This plate sits between a robot's elbow housing and the 125 mm collar that carries its forearm. It holds the motor that rolls the forearm, and closes the grease room in the collar.

Datum: the roll axis at the housing's face, z forward; the collar seats at z = 6. The collar's four M4 screws pass through on a 115 mm circle, on the diagonals, and its two 4 mm pins, a round one at (0, 57.5) and a diamond one at (0, -57.5). The motor has its own oil seal on the shaft and stands behind the plate at (-34, 0), with a pilot 30 mm across and 2.5 high and two M4 screws on a 46 mm circle, at 135° and 315°. Its 28 mm pinion must pass through from behind and mesh in front with a wheel on the roll axis. An 18 mm cable tube turns on that axis and needs an 18 x 24 x 3 mm seal.

The forearm tilts the joint with up to 80 N m. Make 200 a year.

Gear mesh depends on the 34 mm between the roll axis, which the collar's two pins fix, and the motor's pilot, so pin holes and pilot are cut in this one plate. A 6061-T6 disc, 122 mm across, is turned from a slug and then bored and drilled on the mill.

The collar's screws clamp it flat against the housing. 80 N m over the 81 mm between screw pairs is about 490 N a screw, which the plate only sees as pressure.

The motor's 30 mm pilot hole goes right through, and the 28 mm pinion passes it with 1 mm all round. Motor and pinion can therefore be assembled first. The motor's pilot and its oil seal then close that hole against the grease. The seal sits in a 24 mm recess, 3 mm deep, on the grease side; behind it an 18.2 mm bore steadies the cable tube. Between seal recess and pilot hole 7 mm of metal remains. The motor's M4 threads run through the full 6 mm. Its M4 x 10 screws pass a 5 mm flange and engage 5 mm of them; 12 mm screws would stand 1 mm proud and foul the collar.

CAD program (build123d, mm):

```python
"""J4 motor plate."""

import math
from typing import NamedTuple
from build123d import *

LEAD = 0.5  # lead-in chamfer
PITCH = {3: 0.5, 4: 0.7, 5: 0.8, 6: 1, 8: 1.25, 9: 0.75, 10: 1.5, 16: 2}
CLEAR = {3: 3.4, 4: 4.5, 5: 5.5, 6: 6.6, 8: 9, 10: 11}


def at_z(z):
    return Plane.XY.offset(z)


def polar(r, angle):
    return r * math.cos(math.radians(angle)), r * math.sin(math.radians(angle))


def ring(count, pcd, first=None):
    return [polar(pcd / 2, (180 / count if first is None else first) + 360 * k / count) for k in range(count)]


def normal(a, b):
    """Angle of the outward normal on the tangent from circle a to circle b."""
    return math.degrees(math.atan2(b[1] - a[1], b[0] - a[0]) - math.acos(max(-1, min(1, round((a[2] - b[2]) / math.dist(a[:2], b[:2]), 12)))))


def rim(circle, angle, inset=0):
    du, dv = polar(circle[2] - inset, angle)
    return circle[0] + du, circle[1] + dv


def corners(points):
    """Circles for an anticlockwise polygon whose corners are (u, v) or (u, v, radius)."""
    circles = []
    for before, (u, v, *r), after in zip(points[-1:] + points[:-1], points, points[1:] + points[:1]):
        a, b = normal((*before[:2], 0), (u, v, 0)), normal((u, v, 0), (*after[:2], 0))
        turn = (b - a + 180) % 360 - 180
        radius = math.copysign(r[0], turn) if r else 0
        circles.append((*rim((u, v, -radius / math.cos(math.radians(turn / 2))), a + turn / 2), radius))
    return circles


def wrap(circles, inset=0):
    """For each circle of an outline: where the outline meets it, the middle of its arc, and where it leaves."""
    spans = []
    for before, circle, after in zip(circles[-1:] + circles[:-1], circles, circles[1:] + circles[:1]):
        a, b = normal(before, circle), normal(circle, after)
        turn = (b - a) % 360 if circle[2] >= 0 else -((a - b) % 360)
        spans.append([rim(circle, a + turn * t, inset) for t in (0, 0.5, 1)])
    return spans


def outline(circles, plane=Plane.XY, inset=0):
    """The sketch inside a band laid anticlockwise round circles (u, v, r); a negative r is a hollow."""
    spans, edges = wrap(circles, inset), []
    for (start, middle, end), after in zip(spans, spans[1:] + spans[:1]):
        if math.dist(start, middle) > 1e-4:
            edges.append(Edge.make_three_point_arc(start, middle, end))
        if math.dist(end, after[0]) > 1e-3:
            edges.append(Edge.make_line(end, after[0]))
    return plane * Face(Wire(edges))


def spin(profile, plane=Plane.XY, mode=Mode.ADD):
    """Revolves an anticlockwise half section of (radius, height) corners about the plane's normal."""
    revolve(outline(corners(profile), Plane(plane.origin, plane.x_dir, -plane.y_dir)), Axis(plane.origin, plane.z_dir), mode=mode)


class Holes(NamedTuple):
    """Like holes in a face. kind: drill, flat (bottom), ream, bore (a seat with lead-in), tap (blind) or tap through. way -1 enters from behind the plane."""
    plane: Plane
    points: list
    kind: str
    d: float
    depth: float
    way: int = 1
    lead: float = LEAD

    def mouths(self, lift=0):
        return [Plane(self.plane.from_local_coords((u, v, self.way * lift)), self.plane.x_dir, self.plane.z_dir * self.way) for u, v in self.points]

    def seats(self, frame=Pos(), lift=0):
        return [frame * mouth.location for mouth in self.mouths(lift)]

    def threads(self):
        return [{"male": False, "d": self.d, "pitch": PITCH[self.d], "from": list(a.origin), "to": list(b.origin)} for a, b in zip(self.mouths(), self.mouths(-self.depth))]

    @property
    def drilled(self):
        return self.depth + 3 * PITCH[self.d] if self.kind == "tap" else self.depth


def sink(*patterns):
    """Cuts patterns of holes into the part that is being built."""
    for holes in patterns:
        r, floor = holes.d / 2, [(0, -holes.depth)]
        if holes.kind == "tap":
            core = r - PITCH[holes.d] / 2
            floor = [(0, -holes.drilled), (core, -holes.drilled), (core, -holes.depth)]
        mouth = [(r, -holes.lead), (r + holes.lead, 0)] if holes.kind == "bore" else [(r, 0)]
        cutter = Solid.revolve(outline(corners([*floor, (r, -holes.depth), *mouth, (0, 0)]), Plane.XZ), 360, Axis.Z)
        add([cutter.moved(seat) for seat in holes.seats()], mode=Mode.SUBTRACT)


CENTRE = [(0, 0)]


class Frame(NamedTuple):
    side: float
    corner: float
    flange: float
    pilot: float
    pilot_h: float
    pcd: float
    screw: int
    shaft: float
    shaft_l: float
    flat: float  # from the axis
    brake_l: float
    encoder_d: float
    encoder_l: float
    encoder_turn: float  # of its socket from the power socket


FRAME_60 = Frame(60, 77, 6, 50, 3, 70, 4, 14, 30, 6, 30, 44, 20, 90)
FRAME_40 = Frame(40, 53, 5, 30, 2.5, 46, 4, 8, 25, 3.5, 26, 34, 18, 0)
GEAR_M = 1
PINION_Z = 26
WHEEL_Z = 42
PINION_AT = (-GEAR_M * (PINION_Z + WHEEL_Z) / 2, 0)
J4_PLATE_D, J4_PLATE_T = 122, 6
COLLAR_PCD = 115
COLLAR_POINTS, COLLAR_PINS = ring(4, COLLAR_PCD), ring(2, COLLAR_PCD)
COLLAR_PIN = (4, 16)
TUBE_D = 18
TUBE_SEAL = (TUBE_D, 24, 3)  # shuts the grease of the gear room off from the elbow


def motor_screws(frame):
    return ring(4, frame.pcd) if frame is FRAME_60 else ring(2, frame.pcd, 45)


J4_PLATE_SEAL = Holes(at_z(J4_PLATE_T), CENTRE, "bore", TUBE_SEAL[1], TUBE_SEAL[2])
J4_PLATE_PROFILE = [(TUBE_D / 2 + 0.1, 0), (J4_PLATE_D / 2 - LEAD, 0), (J4_PLATE_D / 2, LEAD), (J4_PLATE_D / 2, J4_PLATE_T), (TUBE_D / 2 + 0.1, J4_PLATE_T)]  # its bore steadies the cable tube
J4_PLATE_HOLES = [
    Holes(Plane.XY, [PINION_AT], "bore", FRAME_40.pilot, J4_PLATE_T, -1),
    Holes(Plane.XY, COLLAR_POINTS, "drill", CLEAR[4], J4_PLATE_T, -1),
    Holes(Plane.XY, COLLAR_PINS, "ream", COLLAR_PIN[0], J4_PLATE_T, -1),
    Holes(Plane.XY, [(PINION_AT[0] - v, u) for u, v in motor_screws(FRAME_40)], "tap through", FRAME_40.screw, J4_PLATE_T, -1),
]

with BuildPart() as part:
    spin(J4_PLATE_PROFILE)
    sink(J4_PLATE_SEAL, *J4_PLATE_HOLES)

result = part.part
```
